- One sheet of a servo motor's stator. The stack is 79.8 mm long; 12,000 stacks a year.
- Datum: shaft axis.
- Rotor inside: 39.8 across, eight poles, up to 6,000 rpm, running gap 0.6 mm all round.
- Aluminium housing outside: bore 74 M7. The stack must stay tight in it from room temperature to 155 °C.
- Twelve coils, one on each tooth, 47 turns of 0.63 mm wire, laid by a needle from the bore. Slot insulation is 0.5 mm thick.
- Plastic formers at both ends locate on two pegs, 2 mm across, at 34 mm radius, opposite each other and in line with teeth.
- No fan, so iron loss must be low.

Eight poles at 6,000 rpm make a 400 Hz field, so the sheet is thin, low-loss M270-35A, 0.35 mm. A progressive die stamps it from strip coated with bonding varnish, which later holds the stack together.

The outside is 74.1 mm, and the die must hold it to +0.02/0. In the M7 bore that gives 0.10 to 0.15 mm of interference; heating to 155 °C takes away about 0.098. At worst 0.002 is left, so no sheet may come out under 74.1.

The teeth are 5.5 mm wide and parallel, so the flux density stays even along them and the slots widen outward for copper. The slots run from 22 to 33 mm radius. Each tooth's flux parts two ways in the yoke. Neighbouring teeth are a third of a cycle apart, so the yoke between them carries up to 0.58 of a tooth's peak flux and needs 3.2 mm; it has at least 3.6, which also stiffens the ring against the shrink.

The 2.5 mm slot mouth lets the winding needle through. The 2.2 mm peg holes lie behind two teeth, where the yoke is broadest. Even there, each leaves only 2.0 mm of iron to the slot corner on either side, where half the tooth's flux needs 2.75; for a short way the flux is about 1.4 times as dense as in the tooth. Measure iron loss and cogging on a laser-cut stack before the die is made; if either is too high, the pegs and their holes must be thinner.

The model, in FreeCAD:

```python
"""Stator lamination."""

from math import cos, radians, tan

import FreeCAD as App
import Part
from FreeCAD import Vector

SLOTS = 12
SHEET = 0.35
STATOR_D, STATOR_BORE, SHRINK_FIT = 74, 41, 0.1     # in an M7 bore the stack stays tight to 155 C
TOOTH_W, SLOT_IN, SLOT_OUT, SLOT_MOUTH, SLOT_R = 5.5, 22, 33, 2.5, 0.8
SLOT_PITCH = 360 / SLOTS
PEG_R = 34
PEG_HOLE = 2.2


def slope(angle):
    return tan(radians(angle))


PEGS = [(PEG_R, 0), (-PEG_R, 0)]


def slot_half_width(at):
    return at * slope(SLOT_PITCH / 2) - TOOTH_W / 2 / cos(radians(SLOT_PITCH / 2))


def slot_outline():
    """One winding slot on the x axis, between two parallel-sided teeth."""
    points = [Vector(at, side * slot_half_width(at), 0)
              for at, side in ((SLOT_IN, -1), (SLOT_OUT, -1), (SLOT_OUT, 1), (SLOT_IN, 1))]
    return Part.Face(Part.makePolygon(points + points[:1]))


def toothed_ring(outside, bore):
    origin, axis = Vector(0, 0, 0), Vector(0, 0, 1)

    slot = slot_outline().extrude(Vector(0, 0, SHEET))
    corners = [e for e in slot.Edges if e.BoundBox.ZLength > SHEET / 2]
    slot = slot.makeFillet(SLOT_R, corners)
    mouth = Part.makeBox(4, SLOT_MOUTH, SHEET, Vector(SLOT_IN - 1 - 2, -SLOT_MOUTH / 2, 0))
    slot = slot.fuse(mouth)

    # The seam of the bore lies in a slot mouth, so each tooth tip is one face
    hole = Part.makeCylinder(bore / 2, SHEET).rotated(origin, axis, SLOT_PITCH / 2)
    ring = Part.makeCylinder(outside / 2, SHEET).cut(hole)
    return ring.cut([slot.rotated(origin, axis, (i + 0.5) * SLOT_PITCH) for i in range(SLOTS)])


lamination = toothed_ring(STATOR_D + SHRINK_FIT, STATOR_BORE)
lamination = lamination.cut([Part.makeCylinder(PEG_HOLE / 2, SHEET, Vector(x, y, 0)) for x, y in PEGS])

result = lamination
Part.show(result)
```
